Rollers carry and guide a steel ring whose tyre is 1,700 mm across and 50 mm wide, with 2 mm edge chamfers and flanks coned 7.6°. The ring's axis is 915 mm from the roller's. Each roller turns at up to 48 r/min under up to 22 kN, and takes a side push of about 4.4 kN from the tyre's flanks. Inside it run two 6212 bearings, 110 mm outside and 22 wide, whose facing sides are 16 mm either side of the middle, with a 110 × 8 shaft seal beyond each. The roller works between cheeks 108 mm apart and is changed through a 200 mm round opening. Scale and dust are everywhere. We need 480 a year.

The distances set the tread: 915 − 850 is a 65 radius, so 130 across. Over the 46 mm of flat tyre, 22 kN gives 0.418 × √(22,000 × 210,000 / (46 × 60.4)) = 540 MPa. C45 with an induction-hardened groove suits that.

The groove is 53 wide, 1.5 play a side. Flanges 160 across open outward by 2 mm over their 15 mm height, the same slope as the tyre's flanks, so a side push spreads along the flank and not on an edge.

Two 110 seats, each 34 long, hold bearing and seal in one bore. Ten millimetres of wall remains under the tread. A 100 bore between them leaves 5 mm shoulders, with undercuts for the grinding wheel. The roller is 100 wide, 4 clear of each cheek.

It is turned from thick-walled tube, which saves most of the boring. After hardening, both seats are ground in one holding.

The part in CadQuery (millimetres):

```python
"""Roller."""

from math import radians, tan
import cadquery as cq

TYRE_W = 50
TREAD_D, ROLLER_D, ROLLER_W, ROLLER_BORE, ROLLER_CHAMFER = 130, 160, 100, 100, 3
GROOVE_PLAY, GROOVE_FLARE, GROOVE_FILLET = 1.5, 2, 2.5  # a side; the tyre's flanks are turned to the same flare
GROOVE_W = TYRE_W + 2 * GROOVE_PLAY
ROLLER_BEARING = (60, 110, 22)
WHEEL_FIT = 0.03
LEAD_IN = 1
RELIEF_H = 0.3
UNDERCUT_W, UNDERCUT_R, UNDERCUT_ANGLE = 2.5, 0.8, 15  # DIN 509 E at the ground seats of hardened pieces
COLLAR_Y = 16


def mirrored(half):
    """The corners of an outline that is symmetric about X."""
    return [(x, -y) for x, y in half] + half[::-1]


def undercut(seat):
    """The rounded run-out of a ground bore of that radius, above its shoulder on z = 0."""
    section = (
        cq.Sketch()
        .polygon([(0, 0), (seat + RELIEF_H, 0), (seat + RELIEF_H, UNDERCUT_W - RELIEF_H / tan(radians(UNDERCUT_ANGLE))),
                  (seat, UNDERCUT_W), (0, UNDERCUT_W), (0, 0)])
        .vertices(">X and <Y")
        .fillet(UNDERCUT_R)
    )
    return cq.Workplane("XZ").placeSketch(section).revolve(360, (0, 0, 0), (0, 1, 0))


seat, face, flange = (ROLLER_BEARING[1] - WHEEL_FIT) / 2, ROLLER_W / 2, ROLLER_D / 2
outline = mirrored([(ROLLER_BORE / 2, COLLAR_Y), (seat, COLLAR_Y), (seat, face - LEAD_IN), (seat + LEAD_IN, face), (flange - ROLLER_CHAMFER, face),
                    (flange, face - ROLLER_CHAMFER), (flange, GROOVE_W / 2 + GROOVE_FLARE), (TREAD_D / 2, GROOVE_W / 2)])
section = (
    cq.Sketch()
    .polygon(outline + outline[:1])
    .vertices(cq.selectors.BoxSelector((TREAD_D / 2 - 1, -face, -1), (TREAD_D / 2 + 1, face, 1)))
    .fillet(GROOVE_FILLET)
)
relief = undercut(seat).translate((0, 0, COLLAR_Y))
roller = (
    cq.Workplane("XZ")
    .placeSketch(section)
    .revolve(360, (0, 0, 0), (0, 1, 0))
    .cut(relief)
    .cut(relief.mirror("XY"))
)

result = roller
```
